A hose mast stands on a lid of 2 mm aluminium sheet and would buckle it. Design the reinforcement under the sheet, 150 a year.

Take the mast's axis as origin, on the sheet's underside. Six M4 screws come through at (0, ±50) and (±49, ±36), with lock nuts below your part. The hose loads the mast with 29 N·m at the lid, from any direction, reversing whenever the robot turns.

The flat sheet ends in folds at y ±146 and at x -72, and in slanting folds across the two corners between them, from (-72, ±120) to (-46, ±146); these folds are stiff and can take the load. Toward +x, keep back from a threaded socket that starts at x 93. Below, there is 35 mm of free height over the wiring. The lid gets lifted off by hand, so keep it light.

The load should reach the folds, not stay in the flat sheet. A channel across the lid brings it close: 250 mm long in y, ending 21 mm short of the folds so that its corners stay 2 mm inside the slanting ones, and 128 mm wide, which holds all six screws and stays inside x -72. Its flanges hang down 20 mm, within the free height. It is 3 mm 5052, laser-cut and bent, which welds to the lid.

**Hose pulling sideways, along y:** half of the 29 N·m goes each way, 14.5 N·m. The channel's section modulus is about 660 mm³, so it sees 22 MPa. The 2 mm sheet alone, over the same width, would see 170 MPa, too much for metal softened by welding.

**Hose pulling along x:** the moment becomes a pair of forces on the two flanges, whose centres are 125 mm apart: 29 / 0.125 = 232 N, one up and one down. Each flange then works as a beam between the folds, 292 mm apart: 232 × 0.292 / 4 = 17 N·m on half the section, 51 MPa.

**Between channel and folds:** the -x flange ends close to the slanting folds, but at the +x flange the last 21 mm is bare 2 mm sheet. With the hose pulling along x, each end of that flange hands it 116 N: 2.4 N·m on half the width, 57 MPa. Softened 5052 yields at about 65 MPa, so the sheet holds a single pull with little to spare, but the load reverses beside a weld. Over that range of 114 MPa, welded aluminium lasts only some tens of thousands of turns. A crack would start here, so the part as drawn misses the need to bring the load to the folds.

This must change: lengthen the +x edge and its flange to 286 mm, 3 mm short of the folds, and let the web's ends slant back to the 250 mm of the -x edge. The bare sheet then sees 116 × 0.003 = 0.35 N·m, 8 MPa. Cycle a welded lid of this shape at 29 N·m before the series.

Six 4.5 mm holes take the mast's screws.

The part in CadQuery (millimetres):

```python
"""Lid stiffener."""

import cadquery as cq

CLEAR = {3: 3.4, 4: 4.5, 5: 5.5, 6: 6.6, 8: 9}
FOOT_SCREWS = [(0, 50), (0, -50), (49, 36), (49, -36), (-49, 36), (-49, -36)]
STIFFENER, STIFFENER_T = (128, 250, 20), 3  # a channel under the mast


def folded(t, size):
    """Sheet of thickness t and inner bend radius t."""
    width, length, height = size
    inside = (
        cq.Workplane("XY", origin=(0, 0, -height - t))
        .box(width - 2 * t, length + 2, height, centered=(True, True, False))
        .edges("|Y and >Z")
        .fillet(t)
    )
    return (
        cq.Workplane("XY", origin=(0, 0, -height))
        .box(width, length, height, centered=(True, True, False))
        .edges("|Y and >Z")
        .fillet(2 * t)
        .cut(inside)
    )


def make_lid_stiffener():
    """Hangs under z = 0, the underside of the lid's sheet, and leads the mast's moment out toward the sheet's folds."""
    return (
        folded(STIFFENER_T, STIFFENER)
        .faces(">Z")
        .workplane(origin=(0, 0, 0))
        .pushPoints(FOOT_SCREWS)
        .hole(CLEAR[4])
    )


result = make_lid_stiffener()
```
